- We need 4,000 a year of a KF25 port flange that ends a stainless 304 vacuum tube.
- **Datum:** the centre of the seal face; depths run back from it.
- **Clamp (ISO 2861):** rim 40 mm across and 3 mm thick, back at 15 degrees, nothing over 28 mm across behind the cone.
- **Centring ring:** its lip, 26 mm across and 2 mm high, enters a standard recess of 26.2 × 2.5 mm. The O-ring seals on a 33 mm circle; face Ra 0.8 µm or finer.
- **Tube:** bore 25 mm. Its end, 26.97 mm across with a 0.2 mm chamfer, must stop 3 mm deep. It steps up to 28 mm at 5.2 mm deep, with a 0.4 mm radius at the step's root; the flange may not touch that step or its radius.
- **Joint to the tube:** permanent, vacuum-tight, self-locating, with no crevice open to the vacuum.
- **Loads:** 13.7 N m of bending at the tube's end; 1 bar.
- **Service:** frequent opening, isopropanol, dry gases, bake-out at 150 °C.

Every surface is round about one axis, so I turn the flange from bar. Face, rim, recess and bore come from one chucking and run true to each other. The material is 304, like the tube, so the two fuse without filler.

The tube enters a socket 27 mm across and 2 mm deep, with 0.03 mm of play. It stops on a 0.5 mm lip, all that remains between the recess floor and the tube's end. Lip and tube end are fused from inside, which leaves the socket's crevice on the air side. The lip is the weakest place in bending; I estimate yield at about 30 N m, to be tested.

At 5 mm thick, the flange ends 0.2 mm short of the tube's step, so the socket is vented. The 28 mm neck leaves a 0.5 mm wall round the socket, 0.3 mm at its chamfered mouth.

The socket's 0.2 mm corner radius clears the tube's chamfer.

The part in build123d (millimetres):

```python
"""Flange. The seal face lies at z = 0 and looks up."""

from math import radians, tan
from build123d import *

TUBE_D = 28
WALL = 1.5
BORE_D = TUBE_D - 2 * WALL
FLANGE_D = 40
RIM_T = 3
RECESS_D = 26.2
RECESS_DEPTH = 2.5
CONE = 15  # back of the flange
FLANGE_T = 5
NECK_D = TUBE_D  # the cone ends in a short neck, the largest that the standard allows
RIM_CHAMFER = 0.3
LEAD_IN = 0.2  # at the mouths of recess and socket
LIP_T = 0.5
LIP_R = 0.2
CORNER_R = 0.2  # inside corners of recess and socket
ROOT_R = 0.4  # at the root of the neck
SOCKET_D = 27
TUBE_SETBACK = RECESS_DEPTH + LIP_T


def rings(part, diameter):
    """The round edges of that diameter, from back to front."""
    circles = part.edges().filter_by(GeomType.CIRCLE)
    return circles.filter_by(lambda edge: abs(2 * edge.radius - diameter) < 0.01).sort_by(Axis.Z)


root_t = RIM_T + (FLANGE_D - NECK_D) / 2 * tan(radians(CONE))
with BuildPart() as flange:
    # Disc with a conical back and a neck
    with BuildSketch(Plane.XZ) as section:
        Polygon((0, 0), (0, -FLANGE_T), (NECK_D / 2, -FLANGE_T), (NECK_D / 2, -root_t),
                (FLANGE_D / 2, -RIM_T), (FLANGE_D / 2, 0), align=None)
        fillet(section.vertices().sort_by_distance((NECK_D / 2, -root_t)).first, ROOT_R)
        chamfer(section.vertices().group_by(Axis.X)[-1], RIM_CHAMFER)
    revolve(axis=Axis.Z)
    # Bore and recess
    CounterBoreHole(BORE_D / 2, RECESS_D / 2, RECESS_DEPTH)
    # Socket
    with BuildSketch(Plane.XY.offset(-FLANGE_T)):
        Circle(SOCKET_D / 2)
    extrude(amount=FLANGE_T - TUBE_SETBACK, mode=Mode.SUBTRACT)
    # Edges
    chamfer([rings(flange, RECESS_D).last, rings(flange, SOCKET_D).first], LEAD_IN)
    fillet(rings(flange, BORE_D).last, LIP_R)
    fillet([rings(flange, RECESS_D).first, rings(flange, SOCKET_D).last], CORNER_R)

result = flange.part
```
